A tray under the cart's two belly girders carries battery and main switchgear. Datum: cart centre, at the girders' underside; x lengthwise, y across.

- Girders: 100 wide, centred at y ±530, with M8 threads at x 0 and ±380.
- Battery: 112 kg, at (0, 170); M10 feet at ±345, ±150 from there.
- M5 feet, as centre and half pitches: fuse holder (150, −150), 40, 39; contactors (±70, −360), 20, 39; fuse block (−240, −360), 28, 49; distribution block (−250, −200), 49, 28; precharge unit (0, −260), 48, 10. Together 3 kg.
- Room: x ±560, and 40 downwards.

Bumps double the weight. Everything is screwed down from above, and the tray goes up from below. Splashing water. One a cart, 30 a year.

The battery hangs in the middle of a wide span, so sag decides. A flat 5 mm sheet, 900 long, would sink about 14 mm between the screw lines. Folding its two ends down by 38 mm cuts that to 0.9 mm and stays inside the 40 mm. Battery, switchgear and its own weight bend the tray with 0.26 kN m, or 59 MPa at the lips' edges; bumps make it 119, against a yield of 235.

The lips run from girder to girder, and pointing down they leave the top flat and hold no water. The tray is 1,140 wide, so it lies under most of each girder's width, with six 9 mm holes.

Laser-cut S235 is folded once at each end. At 5 mm it takes M5 threads directly, 24 of them. For M10 that is half a diameter, so the battery's four holes are 14 mm, for self-clinching nuts. It is powder-coated.

CAD program (FreeCAD, mm):

```python
"""Battery tray."""

import math
import FreeCAD as App
import Part
from FreeCAD import Vector

CLEAR = {3: 3.4, 4: 4.5, 5: 5.5, 6: 6.6, 8: 9, 10: 11, 12: 13.5, 16: 17.5, 20: 22}
EDGE_BREAK = 0.25  # on the cut edges that a hand meets, where a piece is too large to tumble
CLINCH = {4: (5.4, 0.9, 7.9, 2), 5: (6.4, 0.9, 8.7, 2), 6: (8.7, 0.9, 11, 4), 10: (14, 3, 17.4, 6.7)}  # self-clinching nuts: hole, shank, body, height
GIRDER_Y = 530
TRAY_T, TRAY_W, TRAY_LIP = 5, 2 * GIRDER_Y + 80, 38
BATTERY_TRAY_L = 900
BATTERY_TRAY_SCREWS = (-380, 0, 380)
CASES = {"Battery": ((640, 420, 250), (345, 150, 10)), "Fuse holder": ((110, 60, 80), (40, 39, 5)), "Contactor": ((66, 60, 76), (20, 39, 5)),
         "Fuse block": ((80, 80, 74), (28, 49, 5)), "Distribution block": ((80, 80, 74), (28, 49, 5)), "Precharge unit": ((80, 40, 36), (48, 10, 5)), "Servo drive": ((200, 110, 56), (110, 40, 5)),
         "Safety controller": ((170, 110, 110), (77, 63, 4)), "Radio": ((60, 110, 100), (22, 63, 4)), "Isolator": ((140, 70, 110), (78, 22, 4)), "Converter": ((160, 70, 40), (88, 22, 4)),
         "Release unit": ((100, 44, 70), (58, 12, 4))}
ON_TRAY = {"Battery": [(0, 170, 0)], "Fuse holder": [(150, -150, 0)], "Contactor": [(70, -360, 0), (-70, -360, 0)], "Fuse block": [(-240, -360, 0)],
           "Distribution block": [(-250, -200, 90)], "Precharge unit": [(0, -260, 0)]}


def corners(x, y, about=(0, 0)):
    return [(about[0] + a * x, about[1] + b * y) for a in (-1, 1) for b in (-1, 1)]


def feet(name, x=0, y=0, turn=0):
    a, b, _ = CASES[name][1]
    return corners(*((b, a) if turn else (a, b)), (x, y))


def rounded_block(width, length, depth, top, radius):
    """Block that hangs down from z = top, its two long upper edges rounded."""
    block = Part.makeBox(width, length, depth, Vector(-width / 2, -length / 2, top - depth))
    edges = [e for e in block.Edges
             if abs(e.CenterOfMass.z - top) < 0.01 and abs(abs(e.CenterOfMass.x) - width / 2) < 0.01]
    return block.makeFillet(radius, edges)


def channel(width, depth, t, length):
    """Sheet folded to a U along y, legs down, inside radius t; the outer face of its web lies at z = 0."""
    outer = rounded_block(width, length, depth, 0, 2 * t)
    inner = rounded_block(width - 2 * t, length + 2 * t, depth, -t, t)
    return outer.cut(inner)


def holes(part, d, places):
    return part.cut([Part.makeCylinder(d / 2, 3 * TRAY_T, Vector(x, y, -2 * TRAY_T)) for x, y in places])


def break_folded_edges(part, t):
    """Chamfers the edges of a folded sheet of that thickness: all but the bend lines and those that run through it."""
    bend_lines = [e for f in part.Faces if isinstance(f.Surface, Part.Cylinder)
                  for e in f.Edges if isinstance(e.Curve, Part.Line)]
    edges = [e for e in part.Edges
             if not any(e.isSame(line) for line in bend_lines) and not math.isclose(e.Length, t, abs_tol=1e-6)]
    return part.makeChamfer(EDGE_BREAK, edges)


def tray(length, screws, as_cut):
    part = channel(length, TRAY_LIP, TRAY_T, TRAY_W)
    if not as_cut:
        part = break_folded_edges(part, TRAY_T)
    return holes(part, CLEAR[8], [(x, s * GIRDER_Y) for x in screws for s in (-1, 1)])


as_cut = False

part = tray(BATTERY_TRAY_L, BATTERY_TRAY_SCREWS, as_cut)
part = holes(part, CLINCH[10][0], feet("Battery", *ON_TRAY["Battery"][0]))
part = holes(part, 5, [p for name, places in ON_TRAY.items() if name != "Battery" for place in places for p in feet(name, *place)])

result = part
Part.show(result)
```
